Seven electronic units, 4.4 kg together and up to 110 mm deep, hang in a mobile control cabinet that is entered from the rear through a clear width of 361 mm. From the cabinet's middle, the floor's top and the front wall's inner face, in mm: the M4 screw pairs are at x −150/14, height 297; 30/154, 305; −150/14, 167; 25.5/84.5, 179; 106/150, 179; −150/−26, 74; and 5/139, 74; two M5 posts, 10 long, stand on the front wall at x ±155, height 361; four M6 floor screws into the vehicle are at x ±110, 38.5 and 133.5 back. A 168 x 74 filter mat on the floor, centred 88.5 back, must lift out by hand, the vehicle shakes on rough floors, and ten are needed a year.

The units should hang from the vehicle, not from thin cabinet walls. One L of 2.5 mm sheet does that: the upright carries them, and the foot lies on the floor under the four M6 screws that go on into the vehicle.

The upright is 371 mm high and stands against the two posts, which stop it nodding when the vehicle shakes. Its holes there are 6.5 mm for M5, so that the posts' places and the fold's height may stray by 0.75 mm. They give no play to front or rear: a fold half a degree off puts the upright 3 mm out at the posts, and the screws spring it back with some 18 N, at 19 MPa in the sheet, which it bears easily.

At 330 mm wide it passes the 361 mm opening and still takes the outermost screws. The foot runs 140 mm back to cover the rear screw row. A 170 x 76 window in it leaves the filter mat free to lift.

Each unit screw gets a 5.4 mm hole for a clinched M4 nut, so one person can change a unit from the cabinet's open rear. DX51D comes galvanised, so the plate needs no paint.

CAD program (FreeCAD, mm):

```python
"""Mounting plate. x = 0 is the cabinet's middle, y = 201.5 the front wall's inner face and z = 501 the floor's top; y runs to the rear."""

import math
import FreeCAD as App
import Part
from FreeCAD import Vector

CLEAR = {2: 2.4, 2.5: 2.9, 3: 3.4, 4: 4.5, 5: 5.5, 6: 6.6, 8: 9, 12: 13.5}  # ISO 273 clearance holes
PRESS_NUT = {4: (5.4, 7.9, 2), 5: (6.4, 8.7, 2), 6: (8.7, 11, 4), 8: (10.5, 12.7, 5.5)}  # hole, body and height; in all sheet that is thinner than its screw
EAR = 7
CABINET_Z = (498, 900)
CABINET_SCREWS = [(x, y) for x in (-110, 110) for y in (240, 335)]
FILTER, FILTER_Y = (168, 74, 10), 290  # over the air inlets
RAIL_T = 3
PLATE_X, PLATE_Y, PLATE_T, PLATE_TOP, PLATE_POSTS = 165, 211.5, 2.5, 872, [(-155, 862), (155, 862)]
CABINET_UNITS = {  # across, high, deep; x and z on the mounting plate
    "Arm controller": ((150, 130, 90), (-68, 798)), "Vision computer": ((110, 110, 60), (92, 806)), "Arm converter": ((150, 100, 45), (-68, 668)),
    "Safety relay": ((45, 100, 110), (55, 680)), "Network switch": ((30, 100, 70), (128, 680)), "Brake chopper": ((110, 45, 40), (-88, 575)),
    "Terminal row": ((120, 48, 48), (72, 575))}


def both(half):
    return (-half, half)


def folded(y, z, rear, top, t, r, x):
    """Sheet of thickness t, up from and to the rear of the corner (y, z), with a square bend of inside radius r."""
    def point(v, w):
        return Vector(x[0], v, w)

    def bend(radius):
        reach = radius * math.sqrt(0.5)
        return Part.Arc(point(cy - radius, cz), point(cy - reach, cz - reach), point(cy, cz - radius)).toShape()

    cy, cz = y + t + r, z + t + r
    wire = Part.Wire([
        Part.makeLine(point(y, top), point(y, cz)),
        bend(r + t),
        Part.makeLine(point(cy, z), point(rear, z)),
        Part.makeLine(point(rear, z), point(rear, z + t)),
        Part.makeLine(point(rear, z + t), point(cy, z + t)),
        bend(r),
        Part.makeLine(point(y + t, cz), point(y + t, top)),
        Part.makeLine(point(y + t, top), point(y, top)),
    ])
    return Part.Face(wire).extrude(Vector(x[1] - x[0], 0, 0))


def slab(x, y, z, radius):
    box = Part.makeBox(x[1] - x[0], y[1] - y[0], z[1] - z[0], Vector(x[0], y[0], z[0]))
    upright = [e for e in box.Edges if e.BoundBox.ZLength > (z[1] - z[0]) / 2]
    return box.makeFillet(radius, upright)


def holes_z(d, z, at):
    return [Part.makeCylinder(d / 2, z[1] - z[0], Vector(x, y, z[0])) for x, y in at]


def holes_y(d, y, at):
    return [Part.makeCylinder(d / 2, y[1] - y[0], Vector(x, y[0], z), Vector(0, 1, 0)) for x, z in at]


def ear_screws(across, at):
    return [(at[0] + x, at[1]) for x in both(across / 2 + EAR)]


CABINET_UNIT_SCREWS = [p for size, at in CABINET_UNITS.values() for p in ear_screws(size[0], at)]
CABINET_FLOOR = CABINET_Z[0] + RAIL_T

plate = folded(PLATE_Y, CABINET_FLOOR, 352, PLATE_TOP, PLATE_T, PLATE_T, both(PLATE_X))
y = (PLATE_Y, PLATE_Y + PLATE_T)
z = (CABINET_FLOOR, CABINET_FLOOR + PLATE_T)
cuts = [slab(both(FILTER[0] / 2 + 1), [FILTER_Y + v for v in both(FILTER[1] / 2 + 1)], z, 8)]
cuts += holes_z(CLEAR[6], z, CABINET_SCREWS)
cuts += holes_y(PRESS_NUT[4][0], y, CABINET_UNIT_SCREWS)
cuts += holes_y(CLEAR[5] + 1, y, PLATE_POSTS)

result = plate.cut(cuts)
Part.show(result)
```
